Design the spacer that carries an air actuator on a vacuum valve's bonnet and keeps the bake's heat from it. The bonnet reaches 250 °C; the aluminium actuator should stay below 80 °C. A tube 34.9 mm in diameter passes upright through the middle. Four stainless M5 × 40 screws, at x = ±41.5 and y = ±10 mm from the tube's axis, clamp the actuator's foot, 7 mm thick under their heads, through the spacer to blind threads 10 mm deep in the bonnet. With air at 7 bar the actuator pushes down with up to 3.0 kN and lifts with 3.1 kN. A spring clip is spot-welded to the front, 19 mm from the axis, on a flat 12 mm wide between 19.3 and 24.3 mm above the bonnet. Right below this flat it bends outward, with an outer radius of 2 mm, and it presses a 6 mm hexagon key to the front, 14 mm above the bonnet and 22.5 mm from the axis. The spacer may be 96 mm long and 42 mm wide. We need 400 a year, for use in air.

Heat decides the form: little metal, and of a kind that conducts badly. 304 conducts about a tenth as well as aluminium.

Only four posts, 8.5 mm in diameter round 5.5 mm holes, touch bonnet and actuator. Their 132 mm² carry 3.0 kN at 23 MPa, besides the screws' clamping. A 1.5 mm shell ties them together and ends 1.5 mm short of both faces. The posts alone would give 0.026 / (16 × 132e-6) = 12 K/W. With the shell sharing the heat I estimate about 7 K/W. The four screws bridge it with 0.033 / (16 × 57e-6) = 36 K/W, which leaves about 6 K/W, still to be tested.

The height is 26 mm, so that an M5 × 40 screw keeps 7 mm of thread in the bonnet. The shell is 94 × 39 mm outside and clears the tube by 0.5 mm. Its upper band is set back 0.5 mm, which leaves a 1 mm wall, to give the clip its seat. This band begins 17 mm above the bonnet. If it began at 19 mm, just under the clip's flat, the shell below it would cut nearly 0.5 mm into the clip's bend, which stands 0.5 mm out only from 18 mm downward. The key's flat reaches up to 15.7 mm, and so still bears on the shell below the band.

At this number it is milled from flat bar, the shell and posts from below and the head from above. Rounded corners beside the posts let an end mill through.

The model, in build123d:

```python
"""Neck. A thin stainless shell that touches the bonnet and the actuator's foot only with four posts, and so keeps the bake's heat from the actuator."""

from build123d import *

NECK_L, NECK_W, NECK_R, NECK_H, NECK_STEP = 94, 39, 12, 26, (0.5, 9)  # the step lies below the clip's bend
NECK_WALL, POST_D, POST_H = 1.5, 8.5, 1.5
FOOT_SCREWS = [(x, y) for x in (-41.5, 41.5) for y in (-10, 10)]
ON_FOOT = (Align.CENTER, Align.CENTER, Align.MIN)


def neck_outline(inward):
    with BuildSketch() as outline:
        RectangleRounded(NECK_L - 2 * inward, NECK_W - 2 * inward, NECK_R - inward)
    return outline.sketch


def neck_room():
    with BuildSketch() as room:
        add(neck_outline(NECK_WALL))
        with Locations(*FOOT_SCREWS):
            Circle(POST_D / 2, mode=Mode.SUBTRACT)
        offset(amount=-4.2)  # rounds the corners beside the posts
        offset(amount=4.2)
    return room.sketch


step, head = NECK_STEP
with BuildPart() as neck:
    for inward, low, high in ((0, POST_H, NECK_H - head), (step, NECK_H - head, NECK_H - POST_H)):
        with BuildSketch(Plane.XY.offset(low)):
            add(neck_outline(inward))
        extrude(amount=high - low)
    extrude(neck_room(), amount=NECK_H, dir=(0, 0, 1), mode=Mode.SUBTRACT)
    with Locations(*FOOT_SCREWS):
        Cylinder(POST_D / 2, NECK_H, align=ON_FOOT)
        Hole(2.75)

result = neck.part
```
